A servo motor's power receptacle has to stand above the motor's flat top, with its wiring underneath. Design the piece between them. The datum is the flat, at the receptacle's centre.

The receptacle's flange is 38 mm square and its underside lies 29 mm above the flat. Its neck is 27 mm across and goes 6 mm below that; solder cups go 10 mm below. M3 screws at (±14.7, ±14.7) run from the flange right down into the motor.

The flat has four bare round spots, 4.9 mm across and 0.5 mm deep, at (±15.4, ±8.5). A 2 mm rubber gasket lies on the flat under your rim and wants about 15% squeeze. Inside, leave room for five 2 mm leads and an M4 earth screw at x = -12.5.

Receptacle and motor must be joined electrically through this piece, and coolant spray must not get in anywhere, the screws included. We need 10,000 a year.

It is a box open at the bottom, so I die-cast it in A380: 41 mm square at the foot, 38.5 mm at the top, with walls that thin from 2.5 mm at the foot to 2 mm under a 3 mm roof.

Paint and rubber would break the earth path, so it stands on four feet milled bare, each 4.5 mm across, in the motor's bare spots. They are 2.2 mm long. With 0.5 mm sunk in the spots, the rim stays 1.7 mm above the flat, which squeezes the 2 mm gasket by 15% however hard the screws are pulled. The feet also locate the piece. Each stands about 6 mm from a screw, on a rib of the wall.

The top is milled bare for the receptacle. A recess there, 31.2 mm across and 1.15 mm deep, takes an O-ring of 1.5 mm cord round the neck. The screws pass through the sealed room, so each hole has a recess 5.1 mm across at its floor and 2 mm deep for a small O-ring on the screw's shank.

CAD program (CadQuery, mm):

```python
"""Pedestal. Top and feet are milled and stay bare: the screws clamp receptacle, pedestal and housing metal to metal."""

from math import radians, tan
import cadquery as cq

GLAND_DEPTH = 1.15
CORE_DRAFT = 3
ROOT_R = 0.6
CLEARANCE = {2.5: 2.9, 3: 3.4, 4: 4.5, 6: 6.6}
POWER_SCREWS = 29.4
PEDESTAL_FOOT, PEDESTAL_TOP, PEDESTAL_H, PEDESTAL_R = 41, 38.5, 27.3, 4.5
PEDESTAL_WALL, PEDESTAL_ROOF = 2.5, 3
FOOT_GAP = 1.7
FOOT_AT, FOOT_D, FOOT_SPOT = (15.4, 8.5), 4.5, (4.9, 0.5)
POWER_NECK, NECK_GLAND = 27, 31.2  # the shell under the flange, and the recess for the O-ring round it
SHANK_GLAND = (5.1, 2)


def lean(depth, angle):
    return depth * tan(radians(angle))


def rounded_square(side, r):
    return cq.Sketch().rect(side, side).vertices().fillet(r).reset()


FEET = [(a * FOOT_AT[0], b * FOOT_AT[1]) for a in (-1, 1) for b in (-1, 1)]


def bosses(places, d, height):
    """Drafted bosses hanging from the workplane of places, d across at their lower ends."""
    cone = cq.Solid.makeCone(d / 2 + lean(height, CORE_DRAFT), d / 2, height, cq.Vector(0, 0, 0), cq.Vector(0, 0, -1))
    return places.eachpoint(lambda loc: cone.moved(loc), useLocalCoordinates=True)


FOOT_H = FOOT_GAP + FOOT_SPOT[1]
CEILING = PEDESTAL_H - PEDESTAL_ROOF

# A cup, open toward the housing; z = 0 lies on its gasket
inset = (PEDESTAL_FOOT - PEDESTAL_TOP) / 2
pedestal = (
    cq.Workplane("XY")
    .placeSketch(
        rounded_square(PEDESTAL_FOOT, PEDESTAL_R),
        rounded_square(PEDESTAL_TOP, PEDESTAL_R - inset).moved(cq.Location(cq.Vector(0, 0, PEDESTAL_H))),
    )
    .loft()
)

# A rib on the wall carries each foot
room, root = PEDESTAL_FOOT - 2 * PEDESTAL_WALL, FOOT_D + 2 * lean(FOOT_H, CORE_DRAFT)
rib_l, rib_w = 12, root + 0.2
rib_shift = (rib_l - rib_w) / 2
ribs = [(x + (rib_shift if x > 0 else -rib_shift), y) for x, y in FEET]
opening = rounded_square(room, room and PEDESTAL_R - PEDESTAL_WALL).push(ribs).slot(rib_l - rib_w, rib_w, mode="s").reset()


def hollow_corner(edge):
    """The edges round the ceiling, and those where the ribs meet the wall."""
    c = edge.Center()
    return c.z > CEILING - 0.01 or (c.z > 1 and abs(c.x) > room / 2 - 1 and abs(c.y) < FOOT_AT[1] + rib_w)


cavity = (
    cq.Workplane("XY")
    .placeSketch(opening)
    .extrude(CEILING, taper=1.5)
    .edges()
    .filter(hollow_corner)
    .fillet(ROOT_R)
)

pedestal = pedestal.cut(cavity).union(bosses(cq.Workplane("XY").pushPoints(FEET), FOOT_D, FOOT_H))

# The neck, the screws and the glands round their shanks
top = cq.Workplane("XY", origin=(0, 0, PEDESTAL_H))
screws = top.rarray(POWER_SCREWS, POWER_SCREWS, 2, 2)
pedestal = (
    pedestal
    .cut(bosses(top.pushPoints([(0, 0)]), POWER_NECK + 0.4, PEDESTAL_ROOF))
    .cut(bosses(screws, CLEARANCE[3], PEDESTAL_ROOF))
    .cut(bosses(screws, *SHANK_GLAND))
    .copyWorkplane(top)
    .circle(NECK_GLAND / 2)
    .cutBlind(-GLAND_DEPTH)
)

result = pedestal
```
